The lid of a rain flap lies on the mouth of an upright exhaust pipe, 49.5 to 50.5 mm outside. Gas lifts it and gravity shuts it. Datum: the pipe axis at the mouth.

- It must reach 5 mm past the pipe all round, although hinge play lets it shift 1.5 mm sideways.
- Pivot: 47.5 mm behind the axis, 15 mm above the mouth.
- Two arm feet are spot welded on top. They reach 14.5 mm either side of the middle and from 19.5 mm in front of the axis to 11 mm behind it.
- The arm's tail pulls towards open with 8.3 N·mm when shut and 4.4 N·mm at 78 degrees, the end of travel. Hinge friction is up to 2.1 N·mm.
- Lift must start at 0.3 N or less at the centre, and the flap must fall shut from 78 degrees.
- Two upright cheeks, 23 mm apart inside, have their front edges 32 mm behind the axis.
- 400 °C, rain, soot; 50,000 a year.

Weight settles the thickness. To fall shut from 78 degrees the lid must beat 4.4 + 2.1 = 6.5 N·mm, with its centre about 24 mm in front of the pivot: at least 28 g. To lift at 0.3 N it may weigh at most (14.3 + 8.3 − 2.1) / 47.5 = 0.43 N, or 44 g. At 1.5 mm thick it weighs 42 g. At 1 mm it would be about 28 g, with no margin for soot.

It is a shallow dish, upside down, 65 mm across: 7.25 mm past the largest pipe, and 5.75 mm after the side shift. It clears the cheeks' front edges by 1.6 mm. The 55 mm flat covers the mouth and holds both feet. The rim hangs 3 mm below the mouth, so water drips off outside the pipe.

The steel is DC01, a drawing grade: a disc is blanked, drawn in one stroke and trimmed. The 5 mm shoulder and the wall, sloped at 65 degrees and open towards the rim, suit that draw.

CAD program (CadQuery, mm):

```python
"""Lid. The flat lies on the mouth of the pipe, and the rim sheds rain outside it.

The origin is on the pipe axis at the top of the flat, 1.5 mm above the mouth.
"""

import math

import cadquery as cq

LID_D = 65
LID_H = 4.5
LID_FLAT_D, LID_SHOULDER_R, LID_SLOPE = 55, 5, 65
LID_T = 1.5  # heavy enough to shut the flap from full open against a sooted pivot

slope = math.radians(LID_SLOPE)


def shoulder_end(r):
    """Where a shoulder arc of radius r runs out into the sloping rim."""
    return LID_FLAT_D / 2 + r * math.sin(slope), r * math.cos(slope) - LID_SHOULDER_R


outer = shoulder_end(LID_SHOULDER_R)
inner = shoulder_end(LID_SHOULDER_R - LID_T)

# the trimmed rim
rim_z = outer[1] - (LID_D / 2 - outer[0]) * math.tan(slope)
rim_x = inner[0] + (inner[1] + LID_H) / math.tan(slope)

lid = (
    cq.Workplane("XZ")
    .moveTo(0, 0)
    .lineTo(LID_FLAT_D / 2, 0)
    .tangentArcPoint(outer, relative=False)
    .lineTo(LID_D / 2, rim_z)
    .lineTo(LID_D / 2, -LID_H)
    .lineTo(rim_x, -LID_H)
    .lineTo(*inner)
    .tangentArcPoint((LID_FLAT_D / 2, -LID_T), relative=False)
    .lineTo(0, -LID_T)
    .close()
    .revolve(360, (0, 0, 0), (0, 1, 0))
)

result = lid
```
